We need the body-side half of a toy robot's left forearm, 200,000 a year. Closed on its outer half, it traps the elbow and the hand.

Datum: elbow axis on the seam; x backward, y up with the arm hanging, depth from the seam into this half.
- Elbow barrel of the upper arm: radius 5.3, half width 4.2, mouth 6.5 mm. A tooth under it, 2.6 wide, reaches 6.2 from the axis. Above it the arm's link tapers, front to back, from 8.1 mm thick at y = 3.2 to 4.4 mm at y = 8.2. The elbow bends forward from 0 to 85 degrees, with stops.
- A friction ring, 1.5 mm thick, sits in the barrel on the seam. The outer half's pin carries it and ends at depth 0.8.
- Hand: stem 5 mm across through the lower end, y = -18.8; flange 8.2 across from y = -16.65 to -15.45; a ring centred on y = -14.55 wants a 6.5 mm seat.
- Outer half: a 4.2 mm boss at (2.6, -9.5) ends at depth 0.8, bored for a 2 x 6 screw.
- The hand may be pulled with 67 N.

Two joints must be caught at once, and the thread is in the outer half, so the screw enters from the body's side. So this ABS half has the screw's well, and every seat in it is a half-round open to the seam.

A hollow pin of 6.3 mm fills the barrel's mouth with 0.1 mm a side. It ends at depth 0.9, just clear of the outer half's pin, and walls in the ring. Cored out by 2 mm, it is still 2.1 mm thick, and 3.3 mm in the shoulder at its foot, against 1.5 in the shell, so a sink mark will show on the face toward the body. A core of 3.5 mm brings these down to 1.4 and 2.6 mm and lessens the mark; change it before the mould is cut.

The end wall is 2 mm thick, against 1.5 elsewhere, because the hand's flange pulls on it: 67 N over the 32 mm² ring of both halves presses with 2 MPa. It also bends the wall: half the pull, 3.2 mm from the shell, on a half-round 10.5 mm long and 2 mm thick makes about 15 MPa, and ABS yields at about 40. Behind the flange a rib forms the ring's seat, and its mouth flares at the seam so that closing doesn't nip the rubber.

A ledge meets the tooth when the arm is straight, and the front of the notch meets the link at 85 degrees. The boss nests 0.8 mm deep in the screw's sleeve, which lines up the halves. The head rests on 1.6 mm.

The part in build123d (millimetres):

```python
"""Left forearm inner: the right one, drawn toward +z, is mirrored, so that here depth runs from the seam on z = 0 toward -z."""

import math
from functools import cache
from build123d import *

WALL = 1.5
JOINT_WALL = 2
DRAFT = 1
PLAY = 0.1  # a side, between mouldings, and round the pin and the stem that turn
SPIGOT_D = 4.2
SEAT_D = 6.5
JOURNAL_D = SEAT_D - 2 * PLAY
RING_LEAD = (0.45, 1.5)  # split seats open out at the seam, so that they don't nip the ring: a side, and how deep
SCREW_D, SCREW_L = 2, 6
PILOT_D, BOSS_D, CLEAR_D = 1.6, 4.2, 2.3
WELL_D, SLEEVE_D, WELL_FLOOR, NEST = 4.4, 6.6, 1.6, 0.8
LINK_W = 8.4
LINK_T = 4.4
BARREL_R, ELBOW_RANGE = 5.3, (0, 85)
ELBOW_TOOTH = (2.6, 6.2)  # under the barrel, wide and how far out: it stops the straight arm
FLARE = [(4.05, 3.2), (LINK_T / 2, 8.2)]  # the shank thickens toward the barrel: half its thickness, and how far above the elbow
FOREARM_L, FOREARM_SCREW = 18.8, (2.6, -9.5)
FOREARM = [(-21, 7.2, 7.5), (-12, 8.7, 8.8), (-2, 8.5, 8.1), (9, 6.8, 6)]  # rows (along, half depth, half width)
CUFF = (2.1, 8.3)  # the outer face runs on over the grip in a round tip: how far, and its half width there
FOREARM_PANEL = (3.6, 5.4, (0, -11.8))  # a shallow oval on the outer face
FOREARM_SIDE = [(-12, -FOREARM_L), (12, -FOREARM_L), (12, -4), (5.4, 6.4, 6), (-1.5, 6.4, 5), (-12, -3.6)]
GRIP_AT = 26.8
WRIST_D = 5
FLANGE_T = 1.2
RING_AT, SADDLE = 0.9, 1.4  # the ring's middle from the flange, and the width of its seat
GRIP_TAIL = GRIP_AT - FOREARM_L + JOINT_WALL + 0.15 + FLANGE_T


def tan(degrees):
    return math.tan(math.radians(degrees))


def other_side(points):
    return [(-p[0], *p[1:]) for p in points[::-1] if p[0]]


def both_sides(points):
    """A symmetric outline from its right half, bottom to top; points on the middle line stand once."""
    return [*points, *other_side(points)]


def oblong(x0, y0, x1, y1, radius=0):
    return [(x0, y0, radius), (x1, y0, radius), (x1, y1, radius), (x0, y1, radius)]


def outline(corners, z=0, inset=0):
    """A closed wire through corners (x, y, radius), counter-clockwise, drawn in by inset."""
    spots = [Vector(p[0], p[1], z) for p in corners]
    ends = []
    for k, spot in enumerate(spots):
        come, go = (spot - spots[k - 1]).normalized(), (spots[(k + 1) % len(spots)] - spot).normalized()
        turn = math.atan2(come.cross(go).Z, come.dot(go))
        inward = Vector(-come.Y - go.Y, come.X + go.X).normalized()
        spot += inward * (inset / math.cos(turn / 2))
        radius = corners[k][2] if len(corners[k]) > 2 else 0
        radius = radius and max(radius - inset * math.copysign(1, turn), 0.15)
        run = radius * abs(math.tan(turn / 2))
        ends.append((spot - come * run, spot + inward * math.copysign(radius / math.cos(turn / 2) - radius, turn), spot + go * run, radius))
    edges = []
    for (a, middle, b, radius), after in zip(ends, ends[1:] + ends[:1]):
        edges += [Edge.make_three_point_arc(a, middle, b)] if radius else []
        edges.append(Edge.make_line(b, after[0]))
    return Wire(edges)


def stepped(corners, *levels):
    """A solid of one outline through levels (z, inset), straight from each to the next."""
    return Solid.make_loft([outline(corners, z, inset) for z, inset in levels], ruled=True)


def drafted(corners, root, tip, draft=DRAFT, inset=0):
    """An outline drawn from z = root to tip, narrowing by the draft."""
    return stepped(corners, (root, inset), (tip, inset + abs(tip - root) * tan(draft)))


def turned(*rings, at=(0, 0)):
    """A round solid about an upright axis, through rings (z, diameter)."""
    rim = [(0, 0, rings[0][0]), *[(d / 2, 0, z) for z, d in rings], (0, 0, rings[-1][0])]
    return Pos(*at) * Solid.revolve(Face(Wire.make_polygon(rim)), 360, Axis.Z).rotate(Axis.Z, 50)


def post(at, d, tip, root, draft=0.6):
    """A round post, or a core pin, of diameter d at its tip, which widens toward its root."""
    return turned((tip, d), (root, d + 2 * abs(root - tip) * tan(draft)), at=at)


def above(z=0):
    return Solid.make_box(400, 400, 200, Plane((-200, -200, z)))


def ring_lead(length):
    """The flared mouth of a split seat on z = 0, along x from the origin."""
    out, deep = RING_LEAD
    mouth, throat = SEAT_D / 2 + out, math.sqrt((SEAT_D / 2) ** 2 - deep ** 2) - 0.05
    corners = both_sides([(mouth + (mouth - throat) / deep, -1), (throat, deep)])
    return Solid.extrude(Face(Plane.YZ * outline(corners)), (length, 0, 0))


def oval(a, b, centre, root, tip, draft=DRAFT):
    """An elliptic plug from z = root to tip, narrowing by the draft."""
    less = abs(tip - root) * tan(draft)
    return Solid.make_loft([Wire([Edge.make_ellipse(a - d, b - d, Plane((*centre, z)))]) for z, d in ((root, 0), (tip, less))], ruled=True)


def fin(x0, y0, x1, y1, tip, root=40):
    """A rib of that outline at its tip, which thickens toward its root."""
    return drafted(oblong(x0, y0, x1, y1), tip, root, -0.6)


def boss(at, tip, root=40, d=BOSS_D):
    return post(at, d, tip, root)


def pilot(at, mouth, deep=SCREW_L):
    """The cored hole that a tapping screw cuts its thread in, with a lead-in."""
    way = math.copysign(1, deep)
    return turned((mouth - way, SCREW_D + 0.2), (mouth, SCREW_D + 0.2), (mouth + way * 0.3, PILOT_D), (mouth + deep, PILOT_D - abs(deep) * 0.018), at=at)


def sleeve(at, foot, nest=0, top=40):
    """The tube in which a screw's head sinks to the floor at foot."""
    return post(at, SLEEVE_D, foot - nest, top)


def well(at, foot, nest=0, top=40, hole=CLEAR_D, seat=WELL_FLOOR):
    """What is cored out of a sleeve: the well, the screw's hole, and a nest that centres the boss."""
    floor = foot + seat
    under = [(foot - nest - 0.1, BOSS_D + 0.7), (foot - nest + 0.3, BOSS_D + 2 * PLAY), (foot, BOSS_D + 2 * PLAY)] if nest else []
    return turned(*under, (foot - (0 if nest else 0.1), hole), (floor, hole), (floor, WELL_D), (top, WELL_D + 2 * (top - floor) * tan(0.6)), at=at)


def forearm_body(wall=0, outer=False):
    """Half a forearm below the elbow at the origin, x backward, less a wall: an eight-sided barrel."""
    wires, length, cuff = [], FOREARM_L + CUFF[0], (*FOREARM[0][:2], CUFF[1])
    for y, depth, width in [cuff, *FOREARM[1:]] if outer else FOREARM:
        side = [(depth + 0.1, -4), (depth - 0.15, width - 2.7, 2.4), (depth - 2.9, width, 2.4)]
        wires.append(Plane.XZ * outline(both_sides(side), -y, wall))
    side = drafted(FOREARM_SIDE, -3, 12, DRAFT, wall - 0.05)
    if outer and not wall:
        side += drafted(both_sides([(2.2, -length, 3), (6.4, 2 - FOREARM_L)]), 6, 12) - grip_sweep()
        side += drafted(oblong(-4.5, -FOREARM_L - 0.02, 4.5, 1 - FOREARM_L), -1, 7, -0.6)  # the wall under it leans the core's way
    return Solid.make_loft(wires) & side


def grip_sweep():
    """The room that the grip turns in, under the cuff."""
    return Pos(0, -FOREARM_L) * Rot(90, 0, 0) * turned((-1, 11.8), (1, 13.3), (3, 15.9))


def elbow_notch():
    """The link's way: its front end stops the bent arm."""
    flank, bent = [*FLARE, (LINK_T / 2, 14)], Rot(0, 0, ELBOW_RANGE[1])
    front = [tuple((bent * Pos(-x, y)).position)[:2] for x, y in flank[::-1]]
    return drafted([*[(x + 0.25, y) for x, y in flank], (-14, 14), *front], -1, LINK_W / 2 + 0.15, 3, -0.3)


def wrist_bore():
    journal = Rot(-90, 0, 0) * turned((-3, WRIST_D + 2 * PLAY), (JOINT_WALL + 0.5, WRIST_D + 2 * PLAY), (JOINT_WALL + 0.5, SEAT_D), (JOINT_WALL + 3.5, SEAT_D))
    return Pos(0, -FOREARM_L) * (journal + Rot(0, 0, 90) * Pos(JOINT_WALL + 0.7, 0) * ring_lead(2.6))


def barrel_room():
    return turned((-1, 2 * BARREL_R + 0.55), (LINK_W / 2 + 0.15, 2 * BARREL_R + 0.4))


def forearm_half(outer):
    cheek, saddle = LINK_W / 2 + 0.15, GRIP_TAIL - GRIP_AT + 0.25
    with BuildPart() as arm:
        add(forearm_body(0, outer) & above())
        if outer:
            add(oval(*FOREARM_PANEL, 6, 12, -3) - forearm_body(0.3, outer), mode=Mode.SUBTRACT)
        with BuildPart(mode=Mode.SUBTRACT):
            add(forearm_body(WALL, outer))
            add([post((0, 0), JOURNAL_D + 2.4, cheek, 12), fin(-10, saddle, 10, saddle + SADDLE, -1, 12)], mode=Mode.SUBTRACT)
            add(fin(-10, -FOREARM_L, 10, JOINT_WALL - FOREARM_L - 0.05, -1, 12), mode=Mode.SUBTRACT)
            add(fin(-10, -ELBOW_TOOTH[1] - 0.6, -ELBOW_TOOTH[0] / 2 - 0.07, -BARREL_R + 0.1, -1, 12), mode=Mode.SUBTRACT)  # meets the link's tooth
            add(boss(FOREARM_SCREW, -NEST, 12) if outer else sleeve(FOREARM_SCREW, NEST, NEST, 12), mode=Mode.SUBTRACT)
        add([elbow_notch(), wrist_bore(), barrel_room()], mode=Mode.SUBTRACT)
        tip = [(RING_AT, SPIGOT_D), (0.35 - RING_AT, SPIGOT_D), (PLAY - RING_AT, SPIGOT_D - 0.5)] if outer else []
        add(turned((cheek, JOURNAL_D), (RING_AT + 0.3, JOURNAL_D), (RING_AT, JOURNAL_D - 0.6), *tip))
        add(post((0, 0), 2, 6.2, -1), mode=Mode.SUBTRACT)
        if outer:
            add(post(FOREARM_SCREW, BOSS_D, -NEST, 0))
            add(pilot(FOREARM_SCREW, -NEST, 7.6), mode=Mode.SUBTRACT)
        else:
            add(well(FOREARM_SCREW, NEST, NEST, 12), mode=Mode.SUBTRACT)
    return arm.part


@cache
def make_right_forearm_inner():
    return forearm_half(False)


result = mirror(make_right_forearm_inner(), Plane.XY)
```
